Three flat contacts in a leaf blower's battery bay have to stand square, 16 mm apart, so that the pack slides onto them. Each is 1 mm thick and 10 mm high where it is held, with a 2.4 mm hole there; it reaches 12.5 mm toward the pack and about 9 mm out behind for its lead. The part that holds them drops sideways into the housing, which offers a socket at either end, 4.0 mm thick and 12.4 mm high, with inner faces 24.2 mm from the middle contact. The outer contacts carry 21 A, the pack drags on all three with about 5 N, and the bay may be damp. We build 60,000 blowers a year, each with one.

At 21 A a loose contact gets hot, so the holder must grip the blades for good and must not feed a flame. I mould it round them in flame-retardant glass-filled nylon. The plastic runs through the 2.4 mm holes and locks each blade against the pack's push and pull, with no rivets or clips to fit.

The block is 3.6 mm thick, which leaves 0.4 mm of play in the sockets. Its middle is 48 mm wide and 16 mm high, so 3 mm of nylon stands above and below each blade, and 15 mm separates neighbours.

At either end a tongue 6 mm long and 12 mm high enters the housing's socket. The two housing halves trap it there, so it needs no screw.

The model, in CadQuery:

```python
"""Terminal block. Moulded round the blades and through their key holes; its ends sit in the body's sockets."""

import cadquery as cq

DRAFT = 0.6

BLOCK_T = 3.6
BLOCK_W = 48
BLADE_T = 1
BLADE_W = 10
BLADE_PITCH = 16
BLADE_HOLE_D = 2.4  # key hole


def block_form():
    body = cq.Workplane("XY").rect(BLOCK_W, 16).extrude(BLOCK_T, taper=DRAFT)
    ends = cq.Workplane("XY").rect(BLOCK_W + 12, 12).extrude(BLOCK_T, taper=DRAFT)
    return body.union(ends)


# The blades' shanks within the block, with their key holes
key_holes = (
    cq.Workplane("YZ", origin=(0, 0, BLOCK_T / 2))
    .circle(BLADE_HOLE_D / 2)
    .extrude(BLOCK_W / 2, both=True)
)
blades = (
    cq.Workplane("XY")
    .rarray(BLADE_PITCH, 1, 3, 1)
    .rect(BLADE_T, BLADE_W)
    .extrude(BLOCK_T)
    .cut(key_holes)
)

result = block_form().cut(blades)
```
